At the front of a small cross table, one part closes the base, carries the motor's housing and stops the slide, which can hit its inner face with 550 N. Positions are across and up from the lead screw's axis, seen from outside; the part is to be 8 mm thick. The base is 94 mm wide, with its underside at -12, M3 threads at (24.3, -3.2) and (-20.3, -3.2), and 2 mm dowels at (23.1, -9.5) and (-19.1, -9.5), 4 mm out. The housing is 70 mm wide and reaches up to 19.5. It has M3 screws at (±29, ±6.5) and pegs of 5.7 x 1.5 mm round the upper two. The screw's end has a 4.5 mm neck and runs in an 8 x 4 mm bush at the outer face. A switch pin at (-15, 6.5) has a 2.3 mm shank and a 3.4 mm head, which starts 5 mm below that face. 2,000 a year.

Base and housing differ in width, so the outline is stepped: 94 mm wide up to 12 mm above the screw, then 70 mm wide up to 19.5 mm. I mill it from 6061-T6 bar, because bush, pegs and dowels all need true positions to one another.

The bush is pressed into an 8 mm bore, 4 mm deep from outside. A 5.5 mm hole behind it lets the neck through with 0.5 mm to spare all round. The switch pin has a 2.5 mm hole with a 3.6 mm counterbore, 5 mm deep, so its head is held in the plate and can't fall toward the slide.

The housing's four M3 threads go right through, and the upper two have 6 mm recesses for the pegs. The base's screws are countersunk, since the housing covers them. At a stall they take the 550 N and what the plate's leverage adds. The dowel holes are blind, 5 mm deep, with 0.03 mm of play.

The part in FreeCAD (millimetres):

```python
"""Y motor plate."""

import FreeCAD as App
import Part
from FreeCAD import Vector

Y_AXIS, X_AXIS = 12, 23.5  # heights of the lead screws
CLEAR = {3: 3.4, 4: 4.5}  # clearance holes
LEAD_IN = 0.3
BASE_W = 94
RAIL_X = 2
PLATE_T = 8
TABLE_W = 70
TABLE_TOP = 43
PLATE_UP, PLATE_DOWN = TABLE_TOP - X_AXIS, Y_AXIS  # above and below the screw
EAR_H, EAR_R, PLATE_R = 24, 2.2, 0.5
BUSH_D = 8
BUSH_L = 4
NECK_HOLE = 5.5
END_SCREW_D = 3
SINK_D = 6.8
PORTS = (RAIL_X, 44.6, 8.8)  # middle, pitch and height of the pair, in the profile's section
DOWEL_D = 2
DOWEL_DEEP = 5
DOWEL_PLAY = 0.03
DOWELS = (RAIL_X, 42.2, 2.5)
MOUNT_X = 58
MOUNT_Y = 13
PEG_D = 6
PEG_L = 1.5
DRIVE_SCREW_D = 3
PIN_AT = (-15, 6.5)
PIN_D = 2.5
PIN_BORE, PIN_BORE_DEEP = 3.6, 5


def pair(x, y):
    return [(-x, y), (x, y)]


def mirrored(half):
    """An outline that is symmetric about its second axis, from its right half."""
    return half + [(-u, v) for u, v in reversed(half)]


def on_end(holes):
    """A pair of holes of a profile's section, in the plane of one end."""
    middle, pitch, z = holes
    return [(middle + side * pitch / 2, z - Y_AXIS) for side in (-1, 1)]


def plate_outline():
    """Corners (x, y, radius) of an end plate, anticlockwise."""
    half, wide, low, ear = TABLE_W / 2, BASE_W / 2, -PLATE_DOWN, EAR_H - PLATE_DOWN
    right = [(wide, low), (wide, ear), (half, ear), (half, PLATE_UP)]
    return [(x, y, EAR_R if (abs(x), y) == (half, ear) else PLATE_R) for x, y in mirrored(right)]


def bore(x, y, diameter, depth=PLATE_T):
    """A round hole down from the top face."""
    return Part.makeCylinder(diameter / 2, depth, Vector(x, y, -depth))


def sink(x, y, diameter, widening):
    """A 90 degree countersink at the top face, from a hole's diameter outwards."""
    return Part.makeCone(diameter / 2, diameter / 2 + widening, widening, Vector(x, y, -widening))


def plate_blank():
    corners = plate_outline()
    points = [Vector(x, y, 0) for x, y, _ in corners]
    plate = Part.Face(Part.makePolygon(points + points[:1])).extrude(Vector(0, 0, -PLATE_T))
    for radius in (EAR_R, PLATE_R):
        middles = [Vector(x, y, -PLATE_T / 2) for x, y, r in corners if r == radius]
        edges = [e for e in plate.Edges
                 if any(e.CenterOfMass.distanceToPoint(m) < 0.001 for m in middles)]
        plate = plate.makeFillet(radius, edges)

    holes = []
    clear = CLEAR[END_SCREW_D]
    for x, y in on_end(PORTS):
        holes += [bore(x, y, clear), sink(x, y, clear, (SINK_D - clear) / 2)]
    for x, y in on_end(DOWELS):
        base = Vector(x, y, -PLATE_T)
        holes.append(Part.makeCylinder((DOWEL_D + DOWEL_PLAY) / 2, DOWEL_DEEP, base))
        holes.append(Part.makeCone(DOWEL_D / 2 + LEAD_IN, DOWEL_D / 2, LEAD_IN, base))
    for hole in holes:
        plate = plate.cut(hole)
    return plate


def peg_places():
    return pair(MOUNT_X / 2, MOUNT_Y / 2)


def mount_holes():
    return peg_places() + pair(MOUNT_X / 2, -MOUNT_Y / 2)


plate = plate_blank()
holes = [bore(0, 0, NECK_HOLE), bore(0, 0, BUSH_D, BUSH_L), sink(0, 0, BUSH_D, LEAD_IN)]
for x, y in mount_holes():
    holes.append(bore(x, y, DRIVE_SCREW_D))
for x, y in peg_places():
    holes += [bore(x, y, PEG_D, PEG_L + LEAD_IN), sink(x, y, PEG_D, LEAD_IN)]
x, y = PIN_AT
holes += [bore(x, y, PIN_D), bore(x, y, PIN_BORE, PIN_BORE_DEEP), sink(x, y, PIN_BORE, LEAD_IN)]
for hole in holes:
    plate = plate.cut(hole)

result = plate
Part.show(result)
```
